A satellite's solar panel swings through 90 degrees on two hinges, and this is the moving half of one, holding the panel against 40 N along its surface at launch. With the pin's axis as datum and the panel level, the panel's upper face lies 11 mm below, with holes for M2.5 screws from underneath at 12 and 21 mm outward. Two flanged acetal bushes, 5.04 mm outside, 5 mm long and with 0.9 mm flanges, are pressed in from the ends and turn between cheeks 14 mm apart; the yearly need is 16, for use in vacuum.

The panel hangs 11 mm under the pin, so the leaf is a crank: an eye, an arm and a foot. It is milled from 6061-T6.

The arm is 12 mm wide. With both bush flanges that makes 13.8 mm, and 0.2 mm of play between the cheeks. The eye is 9 mm across round a reamed 5 mm bore, which leaves a 2 mm wall and grips the bushes by 0.04 mm.

The foot runs from 8 to 29 mm outward. It is 16 mm wide but only 1.5 mm thick at its edges; along the middle the arm stays 8 mm high, deep enough for two blind M2.5 threads of 5 mm.

A 9 x 9 mm pocket from above lightens the arm. At its weakest section, a trough of about 54 mm³ modulus, 40 N at 11 mm gives 440 / 54 = 8 MPa, so the hollow costs nothing that matters.

The model, in CadQuery:

```python
"""Hinge leaf. The moving half: an eye, a hollowed crank and a foot on the panel."""

from math import radians, tan
import cadquery as cq

PITCH = {2: 0.4, 2.5: 0.45, 3: 0.5, 4: 0.7, 5: 0.8}
R_FINE = 2.2
PIN_V = 11
LEAF_W, LEAF_EYE, LEAF_FOOT, LEAF_SCREWS = 12, 4.5, (16, 1.5, 8, 29), (12, 21)
BUSH_D = 5


def tapped(size, depth):
    """Blind threads, with the tap drill two pitches deeper."""
    core, end = (size - PITCH[size]) / 2, depth + 2 * PITCH[size]
    return (
        cq.Workplane("XY")
        .polyline([(0, 0), (size / 2, 0), (size / 2, depth), (core, depth), (core, end), (0, end + core * tan(radians(20)))])
        .close()
        .revolve(360, (0, 0), (0, 1))
    )


def corner(w, v):
    """The edge along the pin at (w, v)."""
    return cq.selectors.NearestToPointSelector((0, v, w))


ACROSS = cq.Plane(origin=(0, 0, 0), xDir=(0, 0, 1), normal=(-1, 0, 0))  # sketches in (w, v), looking along the pin, which lies on X: w is outward (+Z), v is up from the pin (+Y)

width, thick, heel, toe = LEAF_FOOT

# eye and crank
leaf = (
    cq.Workplane(ACROSS)
    .moveTo(0, LEAF_EYE)
    .lineTo(11, LEAF_EYE)
    .lineTo(18, -3)
    .lineTo(toe - 4, -3)
    .lineTo(toe - 4, thick - PIN_V)
    .lineTo(toe, thick - PIN_V)
    .lineTo(toe, -PIN_V)
    .lineTo(heel, -PIN_V)
    .lineTo(heel, -LEAF_EYE)
    .lineTo(0, -LEAF_EYE)
    .threePointArc((-LEAF_EYE, 0), (0, LEAF_EYE))
    .close()
    .extrude(LEAF_W / 2, both=True)
)
leaf = leaf.edges(corner(11, LEAF_EYE)).fillet(4)
leaf = leaf.edges(corner(18, -3)).fillet(R_FINE)
leaf = leaf.edges(corner(toe - 4, -3)).fillet(2)
leaf = leaf.edges(corner(toe - 4, thick - PIN_V)).fillet(R_FINE)
leaf = leaf.edges(corner(heel, -LEAF_EYE)).fillet(R_FINE)

# foot
foot = cq.Workplane("XY").box(width, thick, toe - heel, centered=(True, False, False)).translate((0, -PIN_V, heel))
leaf = leaf.union(foot)

# hollow in the crank
hollow = (
    cq.Workplane("XZ", origin=(0, -2, (6 + 15) / 2))
    .rect(LEAF_W - 2 * 1.5, 15 - 6)
    .extrude(-PIN_V)
    .edges("|Y")
    .fillet(R_FINE)
)
leaf = leaf.cut(hollow)

# bush bore and panel screws
leaf = leaf.cut(cq.Workplane("YZ").circle(BUSH_D / 2).extrude(LEAF_W / 2, both=True))
for w in LEAF_SCREWS:
    leaf = leaf.cut(tapped(2.5, 5).translate((0, -PIN_V, w)))

result = leaf
```
